- Lifts water through the pump of a pool robot: 4 l/s at 3,000 rpm, turning anticlockwise seen from above.
- Datum: the shaft's upper end, z up.
- Shaft 8 mm, with a flat that leaves 7 mm, 19 long from the end; M3 thread in the end.
- Round throat from z −19.5 to +12.5. Its bore is 78 at z −9 and widens 0.7° a side both ways.
- The motor gives 0.25 N m, and 0.4 at its current limit.
- Chlorinated or salt water, with hair and fine grit.
- Goes on and comes off from above.
- 60,000 a year.

Flow sets the pitch. A 24 mm hub in the 78 mm throat leaves 43 cm². At 50 turns a second, an entry pitch of 20 mm moves 1 m/s, or 4.3 l/s, just over what is asked. The pitch grows to 28 at the exit, so the blades go on loading the water.

Three blades sweep 100° each. That leaves 20° between them in plan, so a two-part mould opens straight along the axis. Their tips run at radius 38, 1 mm from the throat.

Glass-filled PP keeps that gap and takes up hardly any water. The blades thin from 2.3 mm at the hub to 1.65 at the tip, and flare to about 4.6 where they meet the hub, because bending is greatest there.

The hub is hollow, with a sleeve round the shaft, so no wall is thick. A flatted bore takes the torque, and a 2.5 mm top takes one M3 screw.

CAD program (CadQuery, mm):

```python
"""Impeller. z = 0 is the hub's lower end, z up; the shaft's upper end, the brief's datum, lies at z = 17.5.

IMPELLER_Z holds heights in the whole robot; only their difference counts here."""

from math import radians, sqrt, tan
import cadquery as cq

DRAFT = 0.7  # degrees, on walls along a mould's pull
LEAN = tan(radians(DRAFT))
SHUT = 4  # degrees, where a mould's halves shut on each other
ROUND = 1.2
SHAFT_D = 8
SHAFT_FLAT = 7
THROAT_D = 78
IMPELLER_Z, IMPELLER_HUB, BLADES, BLADE_SWEEP = (154, 174), 24, 3, 100
BLADE_PITCH = (20, 28)  # a turn, at entry and exit: 4 litres a second at 3000 rpm take 0.21 N m


def peg(d, z0, z1):
    """A round post or core pin, d across at z0, narrowing toward z1."""
    (low, r_low), (top, r_top) = sorted([(z0, d / 2), (z1, d / 2 - abs(z1 - z0) * LEAN)])
    return cq.Workplane(obj=cq.Solid.makeCone(r_low, r_top, top - low, cq.Vector(0, 0, low)))


def flatted(d, z, grow=0.0):
    """The outline of a shaft with a flat toward +x."""
    r, flat = d / 2 + grow, SHAFT_FLAT - SHAFT_D / 2 + grow
    y = sqrt(r**2 - flat**2)
    return cq.Workplane("XY", origin=(0, 0, z)).moveTo(flat, y).threePointArc((-r, 0), (flat, -y)).close().val()


def flatted_bore(z0, z1):
    outlines = [flatted(SHAFT_D, z0, 0.03 + abs(z1 - z0) * LEAN * 0.8), flatted(SHAFT_D, z1, 0.03)]
    return cq.Workplane(obj=cq.Solid.makeLoft(outlines, True))


def blade_sweep(inner, outer, section, draft=0):
    """A helical band for each blade; section(middle, radius) gives its lower and upper edge. Its ends spread downward by the draft."""
    (entry, leaving), outlines = BLADE_PITCH, []
    for t in (i / 8 for i in range(9)):
        middle = 6 + BLADE_SWEEP / 360 * (entry * t + (leaving - entry) * t * t / 2)
        (a, b), (c, d) = section(middle, inner), section(middle, outer)
        corners = [cq.Vector(x, 0, z) for x, z in ((inner, a), (outer, c), (outer, d), (inner, b))]
        outlines.append(
            cq.Wire.makePolygon(corners, close=True)
            .rotate(cq.Vector(0, 0, middle), cq.Vector(1, 0, middle), draft * (1 - 2 * t))
            .rotate(cq.Vector(0, 0, 0), cq.Vector(0, 0, 1), -BLADE_SWEEP * t)
        )
    band = cq.Solid.makeLoft(outlines)
    return cq.Workplane("XY").newObject(
        [band.moved(cq.Location(cq.Vector(0, 0, 0), cq.Vector(0, 0, 1), 360 * i / BLADES)) for i in range(BLADES)]
    )


def under_blades(reach):
    return blade_sweep(IMPELLER_HUB / 2 - 1.2, reach, lambda middle, r: (-5, middle), SHUT)


high, tip, haunch = IMPELLER_Z[1] - IMPELLER_Z[0], THROAT_D / 2 - 1, IMPELLER_HUB / 2 + 2.3
wedges = under_blades(20)
blades = blade_sweep(IMPELLER_HUB / 2 - 0.8, tip, lambda middle, r: (middle - 1.3 + r / 80, middle + 1.3 - r / 80))
haunches = blade_sweep(IMPELLER_HUB / 2 - 0.6, haunch - 0.5, lambda middle, r: (middle - haunch + r, middle + haunch - r))
hollow = peg(IMPELLER_HUB - 4.4, -1, high - 2.5).cut(peg(13, high, -2)).faces(">Z").edges().fillet(ROUND)

result = (
    peg(IMPELLER_HUB, 0, high)
    .cut(wedges)
    .union(peg(IMPELLER_HUB, high, 0).intersect(wedges))  # the hub's draft turns round under each blade
    .union(blades)
    .union(haunches)  # the blades thicken into the hub
    .cut(hollow)
    .cut(flatted_bore(-1, high - 2.5))
    .cut(cq.Workplane("XY").circle(3.3 / 2).extrude(high))
)
```
